The control electronics of a small robot sit in a foam-lined bay, and foam keeps heat in. We need a hatch that closes the bay from below, carries the electronics and gets rid of their heat.

Datum is the bay's centre, x across and y along the robot. The opening in the belly skin is 112 x 76 mm. Around it the skin is flat, 140 mm wide and at least 68 mm long each way from the centre. M3 threads wait in the skin at x ±40, y ±47.

The board, 104 x 68 mm, stands on M3 pillars at x ±47, y ±29. Eight motor drivers, up to 1.15 A each, pass their heat down through two bars, 88 x 10 mm, at y ±17. Two radios, 36 x 22 and 30 x 18 mm, lie between the bars.

Stair edges may scrape the outside, so stand no more than 5 mm below the skin. Everything should come out together for repair. 40 a year.

Heat has to spread from two narrow bars and leave through the outer face, so the hatch is aluminium sheet, 1.5 mm thick. 5052 is a common sheet grade that anodises well. The black anodised face radiates better than bare metal and resists scraping.

A plain flat plate does all the jobs, which makes it a laser-cut blank with no bends. It measures 124 x 104 mm and overlaps the opening by 6 mm at the sides and 14 mm at the ends. The ends are wider because the fixing screws sit there, 9 mm outside the opening and 5 mm from the plate's edge. The 4.5 mm corners leave no point to catch on a stair.

There are eight holes of 3.4 mm: four at 80 x 94 mm for the skin and four at 94 x 58 mm for the board's pillars. Bars and radios are glued to the flat inner face and need no holes. With four screws out, the whole set comes away below.

The model, in CadQuery:

```python
"""Heat plate."""

import cadquery as cq

FOAM_R = 4.5  # radius of the plate's outside corners, the same as in the bay's foam
PLATE_W, PLATE_L, PLATE_T = 124, 104, 1.5  # closes the bay from below, and comes out with board and radios
PLATE_HOLES = (80, 94)
BOARD_HOLES = (94, 58)
M3 = 3.4

plate = (
    cq.Workplane("XY")
    .box(PLATE_W, PLATE_L, PLATE_T, centered=(True, True, False))
    .edges("|Z")
    .fillet(FOAM_R)
)
for holes in (BOARD_HOLES, PLATE_HOLES):
    plate = plate.cut(
        cq.Workplane("XY").rarray(*holes, 2, 2).circle(M3 / 2).extrude(PLATE_T)
    )

result = plate
```
